Where a motor's power leads leave the housing, a gasket must keep water out to IP67 between a flat, machined plinth and the connector block screwed on it. The plinth's window for the leads is 24 x 27.5 with 3 mm corners, and on both sides of it cast pockets begin 14.6 from its middle. Centred over it, the block's underside has a bed 32 x 36 with 5.5 mm corners, 0.8 mm deep; round the screws on both sides of the bed, and behind it, metal meets metal. Toward the shaft's end the plinth stops 4 mm from the window, and its rear part is only 31 wide, so there the bed reaches 0.25 to 0.6 mm past the plinth's edges and is open to the outside. The joint reaches about 105 °C and is seldom opened. 20,000 are used a year.

At 105 °C nitrile ages too fast, so the gasket is fluororubber. It is a flat frame, and a steel-rule die cuts it from sheet without a mould.

The metal contact fixes the squeeze: 1 mm sheet in a 0.8 mm bed is pressed by 20 %, however hard the screws are tightened.

The outline is 31 x 35 mm, half a millimetre inside the bed all round, so it drops in easily. Rubber keeps its volume, and what the squeeze displaces goes into that gap and a little way into the open window. The hole matches the window and leaves 3.5 mm of rubber along the sides, of which about 2.6 mm bears on the plinth between window and pockets. The 5.5 mm corners follow the bed.

CAD program (CadQuery, mm):

```python
"""Block gasket. Origin: on the plinth, under the power connector's axis, 16.25 ahead of the window's middle; y points back, away from the shaft's end, and z up."""

import cadquery as cq

FRAME_DEPTH = 21
FRAME_L = 49
REAR_DEPTH = FRAME_DEPTH + FRAME_L
POWER_DEPTH = 71.5
GASKET_T = 1
WINDOW_W, WINDOW_FROM, WINDOW_TO = 24, 4, 31.5
GASKET_W, GASKET_L, GASKET_R = 31, 35, 5.5  # under the block
FOOT_FRONT = REAR_DEPTH - POWER_DEPTH
GASKET_MIDDLE = FOOT_FRONT + (WINDOW_FROM + WINDOW_TO) / 2


def rounded_block(width, length, radius):
    return (
        cq.Workplane("XY", origin=(0, GASKET_MIDDLE, 0))
        .rect(width, length)
        .extrude(GASKET_T)
        .edges("|Z")
        .fillet(radius)
    )


gasket = rounded_block(GASKET_W, GASKET_L, GASKET_R)
window = rounded_block(WINDOW_W, WINDOW_TO - WINDOW_FROM, 3)

result = gasket.cut(window)
```
